Where a van's sloping nose turns into its roof, a cross member must carry the middle panel and the glass on both sides of it. The skin's underside there is an arc of 1,828 mm radius across the van, to be supported out to 915 mm each side of the middle with 4 mm left for a 24 mm wide foam bonding tape; 40 mm square steel struts meet the member's upper and lower flanks at 560 mm each side and are its only supports. Someone may lean on the nose with 1 kN at any point, the place is dry but sees condensation, and 200 are needed a year.

The struts are 40 mm square, so a 40 × 40 × 2 tube in S355 gives them a flat flank to weld to and offers the tape a flat face. The struts lie about 10 mm deeper than the bow, which slopes 18° there, so their inner edge stands 3 to 16 mm past the flank; the weld runs along the other three sides. Only one curve is needed: the skin's radius less 4 mm of tape and 20 mm of half tube gives 1,804 mm at the centre line, rolled in one plane over a chord of 1,806 mm.

The free ends govern the wall. From a strut's outer edge at 580 mm to the tip at 903 mm is 323 mm across the van, but a push square to the sloping skin at the tip has a lever of 353 mm, so 1 kN there makes 353 N m. With a section modulus of about 3,450 mm³ the stress is 102 MPa, well under 355 MPa. Between the struts it is lower still.

The ends are cut square and stay free, as nothing joins them. The bow is painted with the welded frame.

The part in build123d (millimetres):

```python
"""Brow bow. It is drawn flat: x runs across the van, the middle of its centre line is the origin, and the skin lies toward -y."""

import math
from collections import namedtuple
from build123d import *

NOSE_TIP, NOSE_LEAN = (4130, 190), 26
ROOF_ARCS = [(20000, 2), (4700, 15.3), (1710, 34.4), (4230, 11.5), (42600, 5.8)]  # centre line, nose to tail: radius, turn
CROWNS = [(26, 1420), (50, 1680), (82, 2280)]  # radius across the body, by the slope of the centre line
SKIN = 2
TUBE = 40
TAPE_GAP = 4
BOW_IN = SKIN + TAPE_GAP + TUBE / 2
NOSE_BOWS = {"brow": (2450, 915), "lamp": (1700, 950), "hatch": (1200, 950), "bumper": (200, 855)}  # along the centre line; half span
HATCH_BOW = (1020, 522)
HATCH_FOOT = (400, 470)


def sin(a):
    return math.sin(math.radians(a))


def cos(a):
    return math.cos(math.radians(a))


def polar(centre, r, a):
    return centre[0] + r * cos(a), centre[1] + r * sin(a)


def spine(s):
    """The roof's centre line, s along it from the skirt's tip: x, z, slope of its normal, radius across."""
    at, a = NOSE_TIP, NOSE_LEAN
    for k, (r, turn) in enumerate(ROOF_ARCS):
        step = math.degrees(s / r) if k == len(ROOF_ARCS) - 1 else min(math.degrees(s / r), turn)
        at, a, s = polar(polar(at, -r, a), r, a + step), a + step, s - r * math.radians(step)
        if abs(s) < 1e-6:
            break
    (a0, r0), (a1, r1) = CROWNS[:2] if a < CROWNS[1][0] else CROWNS[1:]
    return *at, a, 1 / (1 / r0 + (1 / r1 - 1 / r0) * min(max((a - a0) / (a1 - a0), 0), 1))


Bent = namedtuple("Bent", "section steps start heading", defaults=((0, 0), 0))  # in the xy plane; steps are (radius, turn) or (0, straight length)
Z = Vector(0, 0, 1)


def box(w, h, wall):
    return {"type": "box", "w": w, "h": h, "wall": wall, "r": 2 * wall}


def profile(section, plane=Plane.YZ):
    with BuildSketch(plane) as sketch:
        if section["type"] == "polygon":
            Polygon(*map(tuple, section["outline"]), align=None)
        elif section["type"] == "rect":
            Rectangle(section["w"], section["h"])
        elif section["type"] == "round":
            Circle(section["d"] / 2)
        else:
            w, h, wall, r = (section[k] for k in ("w", "h", "wall", "r"))
            RectangleRounded(w, h, r)
            RectangleRounded(w - 2 * wall, h - 2 * wall, r - wall, mode=Mode.SUBTRACT)
    return sketch.sketch


def walk(at, heading, steps):
    for r, turn in steps:
        at, heading = (polar(polar(at, r, heading + 90), r, heading + turn - 90), heading + turn) if r else (polar(at, turn, heading), heading)
    return at, heading


def symmetric(section, half):
    """A bent piece with its middle at the origin, from the steps of one half."""
    (x, y), heading = walk((0, 0), 0, half)
    return Bent(section, [*half[:0:-1], (half[0][0], 2 * half[0][1]), *half[1:]], (-x, y), -heading)


def bow(section, r, half_span):
    return symmetric(section, [(r, math.degrees(math.asin(half_span / r)))])


BOW_BOX = box(TUBE, TUBE, 2)


def skin_bow(crown, half_span):
    return bow(BOW_BOX, crown - BOW_IN, half_span * (crown - BOW_IN) / (crown - SKIN))


CROSS_BARS = {**NOSE_BOWS, "rib": HATCH_BOW, "foot": HATCH_FOOT}
BROW_BOW, LAMP_BOW, LINTEL_BOW, BUMPER_BOW, HATCH_RIB, LOWER_HATCH_RIB = (skin_bow(spine(s)[3], half) for s, half in CROSS_BARS.values())
bent = BROW_BOW

arcs, section = [], profile(bent.section, Plane.XY).face()
for k, (r, turn) in enumerate(bent.steps):
    at, heading = walk(bent.start, bent.heading, bent.steps[:k])
    start = Plane((*at, 0), x_dir=(-sin(heading), cos(heading), 0), z_dir=(cos(heading), sin(heading), 0))
    arcs.append(Solid.revolve(start * section, turn, Axis((*polar(at, r, heading + 90), 0), Z)) if r else Solid.extrude(start * section, start.z_dir * turn))
with BuildPart() as part:
    add(arcs[0].fuse(*arcs[1:], glue=True) if arcs[1:] else arcs)

result = part.part
```
